Two copper strips bring 24 V to a shuttle inside a ceiling rail. Design what holds and insulates them; 100 a year.

Datum: the rail's running surface and mid-plane. The aluminium rail is 2,550 mm long. Inside, it offers two ledges at a height of 79.5 mm, whose tips are 27.8 mm from the middle. Its side walls are 30.2 mm out and its roof is at 82 mm. The strips are 8 x 2 mm, centred 20 mm each side, undersides at 76 mm, and go in from the end. Carbon brushes 4 mm wide press up on them and may wander 0.4 mm sideways. The brush holder's body reaches up to 72 mm.

One end of your part is held at the rail's end; a steel stop stands beyond the other. The room varies by 20 K.

The part has to insulate, stay inside the rail's groove and let brushes in along its whole length. An extruded PVC profile, sawn to length, does this.

A plate 60 mm wide and 2.2 mm thick lies on the ledges, with 0.3 mm left under the roof so that it slides in. Under it hang two pockets 12 mm wide, down to 74.5 mm, which clears the brush holder by 2.5 mm. Each has room of 8.4 x 2.3 mm for its strip. Two lips hold the strip up and leave a 6 mm opening, 1 mm wider than the brush on each side, more than it wanders.

PVC grows about 47 millionths per kelvin more than aluminium: 2,546 mm x 20 K gives 2.4 mm. The profile is therefore 4 mm shorter than the rail, all of it at the free end.

CAD program (build123d, mm):

```python
"""Conductor carrier."""

from build123d import *

X = Vector(1, 0, 0)
RAIL_L = 2550
RAIL_ROOF = 82
STRIP, STRIP_Y, STRIP_Z, CARRIER_W, CARRIER_LEDGE = (8, 2), 20, 76, 60, 79.5  # conductors and their insulator; the rail's flanges lie under them and catch the brushes' dust
CARRIER_SHORT = 4  # at the free end, +x: the PVC grows more with heat than the rail, from its held end at -x


def conductor_carrier_section():
    with BuildSketch() as section:
        with Locations((0, CARRIER_LEDGE)):
            Rectangle(CARRIER_W, RAIL_ROOF - 0.3 - CARRIER_LEDGE, align=(Align.CENTER, Align.MIN))
        with Locations((STRIP_Y, STRIP_Z), (-STRIP_Y, STRIP_Z)):
            with Locations((0, -1.5)):
                Rectangle(STRIP[0] + 4, CARRIER_LEDGE - STRIP_Z + 1.5, align=(Align.CENTER, Align.MIN))
            Rectangle(STRIP[0] + 0.4, STRIP[1] + 0.3, align=(Align.CENTER, Align.MIN), mode=Mode.SUBTRACT)
            Rectangle(STRIP[0] - 2, 4, mode=Mode.SUBTRACT)
    return section.sketch


with BuildPart() as carrier:
    extrude(Plane.YZ.offset(-RAIL_L / 2) * conductor_carrier_section(), amount=RAIL_L - CARRIER_SHORT, dir=X)

result = carrier.part
```
